A camera head of about 10 kg stands on a plate that closes the top of a robot's square mast. Two of these parts, on adjacent inner walls, tie plate and mast together. Heights are from the mast's rim.

- Mast: aluminium tube, 114 mm inside, walls 3 mm. Each of the two walls has two 5.5 mm holes, 32 mm either side of its middle and 28 mm below the rim.
- Plate: two M5 threads for each part, 16 mm either side of the middle and 6 mm in from the inner wall, open downward.
- The parts are fixed to the plate first, then go down into the mast with it; after that the inside is hard to reach.
- They must not meet in the corner they share.
- A 3 g side jolt on the head can pull one part upward with 650 N, most of it at one end.
- Yearly need: 200.

Once the head is on, loose nuts inside the mast would be hard to hold, so the cleat itself must have the threads for the outside screws. A plain bar does that: 6061 flat bar, 80 × 12 mm, sawn 39 mm high, drilled and tapped.

Two M5 threads run through the 12 mm thickness, 2.4 diameters deep, against the 3 mm a thread in the mast's wall would have. One of them may carry about 500 N in the jolt.

Two upright 5.5 mm holes, 32 mm apart, let bolts pass from below into the plate. They run 6 mm from the wall, in the middle of the bar, and miss the cross threads by over 10 mm.

At 80 mm long, the two cleats stay 5 mm apart in each direction at the shared corner. The lower edges are chamfered 1 mm to lead into the tube.

The part in CadQuery (millimetres):

```python
"""Mast cleat."""

import cadquery as cq

CLEAR = {2: 2.4, 3: 3.4, 4: 4.5, 5: 5.5, 6: 6.6, 8: 9}
MAST_TOP = 970
MAST_CLEAT, CLEAT_BOLTS, CLEAT_SCREWS, CLEAT_SCREW_Z = (80, 12, 39), (-16, 16), (-32, 32), 942

w, t, h = MAST_CLEAT

bolt_holes = (
    cq.Workplane("XY")
    .pushPoints([(x, 0) for x in CLEAT_BOLTS])
    .circle(CLEAR[5] / 2)
    .extrude(-h)
)
screw_holes = (
    cq.Workplane("XZ")
    .pushPoints([(x, CLEAT_SCREW_Z - MAST_TOP) for x in CLEAT_SCREWS])
    .circle(5 / 2)
    .extrude(t, both=True)
)

cleat = (
    cq.Workplane("XY")
    .rect(w, t)
    .extrude(-h)
    .faces("<Z")
    .edges()
    .chamfer(1)
    .cut(bolt_holes)
    .cut(screw_holes)
)

result = cleat
```
